Design the shaft that carries and turns a robot's arm. Measure along it from the chest frame's outer face, outward positive.

Two 6804 bearings (20 × 32 × 7) sit at -2.5 to 4.5 and 75 to 82 mm. Inboard come a spacer to -5.5, a stop to -13.5 and a belt pulley to -41.5, all of 20 mm bore; stop and pulley share a 6 × 6 × 32 key, centred at -22.8. The arm's plate bears at 129 mm, with an 18.3 mm centre hole and four M4 threads on a 32 mm circle. A 65 mm cover surrounds the outboard part.

A 3.5 mm cable with a 10 × 5 mm plug must pass from the inner end and leave downward between 90 and 122 mm. Worst load: 100 N on the hand, giving 44 N m of bending, or of twist into the stop. 400 a year.

The plug's diagonal is 11.2 mm, which sets the bore at 11.4 mm. Under a 3.5 mm keyway that leaves 0.8 mm of wall, which the twist loads to about 150 MPa, hence 7075 aluminium.

Bending is worst at the outer bearing: 44 N m on a 20 mm tube is about 63 MPa. Outboard the shaft grows to 23.5 mm. That step locates the bearing, and makes up for the 8 × 22 mm cable slot milled into the underside at 107 mm.

The seats are 19.98 mm, so the shaft slides into its bearings by hand. Between them it is relieved to 19.6 mm, and only the seats have to fit. A circlip groove behind the pulley keeps the stack on.

The arm bolts to a 42 × 5 mm flange through four 4.5 mm holes, centred by an 18 mm spigot, 2.5 mm high. Everything is turned and drilled from the two ends; only keyway and slot need milling.

CAD program (CadQuery, mm):

```python
"""Shoulder shaft. z runs outward from the chest frame's outer face, and x points down while the arm hangs."""

import cadquery as cq

ARM_X = 230
CLEAR = {2.5: 2.9, 3: 3.4, 4: 4.5, 5: 5.5, 6: 6.6, 8: 9}  # ISO 273, medium
SEAT_PLAY = 0.02  # shafts slide into their bearings by hand
KEY_W, KEY_DEPTH, KEY_L = 6, 3.5, 32  # DIN 6885 B: 22.5 over shaft and key, in a hub's keyway of 22.8
CIRCLIP_GROOVE = (19, 1.3)
EDGE = 0.5
FRAME_X = 118
BIG_PULLEY_W = 20
PULLEY_HUB = (40, 8)
PILOT_L = 2.5
SHOULDER_HOUSING = (36, 40, 82)
SPACER_L = 3
STOP_T = 8
PULLEY_Z = -PILOT_L - SPACER_L - STOP_T
CLIP_Z = PULLEY_Z - BIG_PULLEY_W - PULLEY_HUB[1] - 0.8  # the pulley's set screw takes up the end play; the clip only keeps it on
SHAFT_END, SHAFT_D, SHAFT_BORE = -47, 20, 11.4  # the bore passes a servo's plug, 10 x 5, and leaves 0.8 under the keyway
SHAFT_RELIEF = (19.6, 8, 72)  # between the shoulder's bearings: diameter, from, to
SHAFT_FLANGE, SHAFT_SCREW_R, SHAFT_SPIGOT = (42, 5), 16, 18
KEY_Z, CABLE_SLOT = -22.8, (8, 22, 107)  # width, length, place
SPINE_X = 17


def stepped(steps, inside=False, edge=EDGE):
    """The outline (radius, z) of diameters that follow each other, given as (d, from, to), with its outer corners broken."""
    way, points = 1 if inside else -1, []
    for k, (d, z0, z1) in enumerate(steps):
        r, ends = d / 2, []
        for z, other, inward in ((z0, steps[k - 1] if k else None, 1), (z1, steps[k + 1] if k + 1 < len(steps) else None, -1)):
            proud = other is None or way * (other[0] - d) > 3 * edge
            ends.append([(r + way * edge, z), (r, z + inward * edge)][::inward] if proud else [(r, z)])
        points += ends[0] + ends[1]
    return points


def turned(outline):
    return cq.Workplane("XZ").polyline(outline).close().revolve(360, (0, 0, 0), (0, 1, 0))


SHOULDER_FACE = ARM_X + SPINE_X - FRAME_X
SHOULDER_STEPS = [
    (SHAFT_D - SEAT_PLAY, SHAFT_END, SHOULDER_HOUSING[2]),
    (23.5, SHOULDER_HOUSING[2], SHOULDER_FACE - SHAFT_FLANGE[1]),
    (SHAFT_FLANGE[0], SHOULDER_FACE - SHAFT_FLANGE[1], SHOULDER_FACE),
    (SHAFT_SPIGOT, SHOULDER_FACE, SHOULDER_FACE + PILOT_L),
]


def shaft_bore(steps):
    return [(SHAFT_BORE, steps[0][1], steps[-1][2])]


def hollow_shaft(steps, hole, start=45):
    groove = (
        cq.Workplane("XY", origin=(0, 0, CLIP_Z))
        .circle(SHAFT_D)
        .circle(CIRCLIP_GROOVE[0] / 2)
        .extrude(-CIRCLIP_GROOVE[1])
    )
    screws = (
        cq.Workplane("XY", origin=(0, 0, steps[-2][1]))
        .polarArray(SHAFT_SCREW_R, start, 360, 4)
        .circle(hole / 2)
        .extrude(SHAFT_FLANGE[1])
    )
    return (
        turned(stepped(steps) + stepped(shaft_bore(steps), inside=True)[::-1])
        .cut(groove)
        .cut(side_slot(KEY_W, KEY_L + KEY_W, KEY_Z, KEY_DEPTH))
        .cut(screws)
    )


def side_slot(width, length, z, depth):
    return cq.Workplane("YZ", origin=(SHAFT_D / 2 - depth, 0, z)).slot2D(length, width, 90).extrude(SHAFT_D)


def shaft_relief():
    """Its outline (radius, z), with a ramp at each end."""
    d, low, high = SHAFT_RELIEF
    return [(SHAFT_D / 2 + 0.2, low), (d / 2, low + 2), (d / 2, high - 2), (SHAFT_D / 2 + 0.2, high)]


result = (
    hollow_shaft(SHOULDER_STEPS, CLEAR[4])
    .cut(turned(shaft_relief()))
    .cut(side_slot(*CABLE_SLOT, SHAFT_D / 2))  # the elbow's cable leaves here
)
```
